The base of a welding robot has a window, 332 × 96 mm, behind which all its leads arrive. Your part closes it and carries the sockets. The datum is the window's centre, seen from outside, x to the right.

The base has M5 threads at (±175, ±57), (−99, ±57) and (41, ±57). Two 16B connectors sit at x = −136 and −62, and a battery hatch at x = 6. Each needs an opening for a body of 33 × 82 mm and M4 fixings at 32 × 103 mm. Those fixings stand 3.5 mm outside the window, over the base's face, which has a relief 5 mm wide and 2 mm deep behind each for the screw's tip. Two round sockets, 23 mm in body, sit at (64, 27) and (72, −19), with M3 fixings on 27 mm squares. Three M12 × 1 fittings go at (116, 33), (150, 33) and (134, −3).

Nobody can hold a nut behind it once it is on. It must conduct to the connectors' earth contact. Plugs are pulled by hand, in dust and damp. We build 300 a year.

No nuts behind means that every connector screws into the panel itself, so the sheet has to be thick enough to tap. At 4.76 mm an M4 thread gets nearly seven turns and the M12 × 1 fittings nearly five.

I make it 368 × 130 mm in S235, which laps the window by 18 mm at the ends and 17 mm above and below. That leaves room for eight 5.5 mm clearance holes and a bead of sealant. The laser cuts the outline, three openings of 35 × 86 mm, two 24 mm socket holes and the M5 clearance holes; the threads are tapped afterwards. All three rectangular openings are alike, and the bodies pass with 1 mm a side or more.

Paint would insulate the earth contact, so the panel is zinc plated, 8 µm thick, which conducts and keeps off rust.

CAD program (CadQuery, mm):

```python
"""Connector panel."""

import cadquery as cq

THICK = 4.76
CLEARANCE = {3: 3.4, 4: 4.5, 5: 5.5, 6: 6.6, 8: 9, 10: 11, 12: 13.5, 16: 17.5}
PANEL, PANEL_T, PANEL_Z = (368, 130), THICK, 79
CONNECTOR_X = (-136, -62)
HATCH_X = 6
CONNECTOR_CUTOUT = (35, 86)
CONNECTOR_SCREWS = (32, 103)
FEEDER_SOCKET, WELD_SOCKET, SOCKET_HOLE, FITTINGS = (64, 106), (72, 60), 24, [(116, 112), (150, 112), (134, 76)]


def corners(size, at=(0, 0)):
    return [(at[0] + i * size[0] / 2, at[1] + j * size[1] / 2) for i, j in ((-1, -1), (1, -1), (1, 1), (-1, 1))]


PANEL_BOLTS = corners((350, 114)) + corners((70, 114), (6, 0))[1:3] + corners((198, 114))[::3]
CONNECTOR_BOLTS = [p for x in CONNECTOR_X for p in corners(CONNECTOR_SCREWS, (x, 0))]
HATCH_BOLTS = corners(CONNECTOR_SCREWS, (HATCH_X, 0))
SOCKETS = [(x, z - PANEL_Z) for x, z in (FEEDER_SOCKET, WELD_SOCKET)]
SOCKET_BOLTS = [p for at in SOCKETS for p in corners((27, 27), at)]
FITTING_THREADS = [(x, z - PANEL_Z) for x, z in FITTINGS]

cutouts = (
    cq.Workplane("XY")
    .pushPoints([(x, 0) for x in (*CONNECTOR_X, HATCH_X)])
    .rect(*CONNECTOR_CUTOUT)
    .extrude(PANEL_T)
    .edges("|Z")
    .fillet(2)
)

panel_blank = (
    cq.Workplane("XY")
    .rect(*PANEL)
    .extrude(PANEL_T)
    .edges("|Z")
    .fillet(6)
    .cut(cutouts)
)

result = (
    panel_blank
    .faces(">Z")
    .workplane(origin=(0, 0, 0))
    .pushPoints(SOCKETS)
    .hole(SOCKET_HOLE)
    .pushPoints(PANEL_BOLTS)
    .hole(CLEARANCE[5])
    # Tapped holes, at the thread's outside diameter
    .pushPoints(CONNECTOR_BOLTS + HATCH_BOLTS)
    .hole(4)
    .pushPoints(SOCKET_BOLTS)
    .hole(3)
    .pushPoints(FITTING_THREADS)
    .hole(12)
)
```
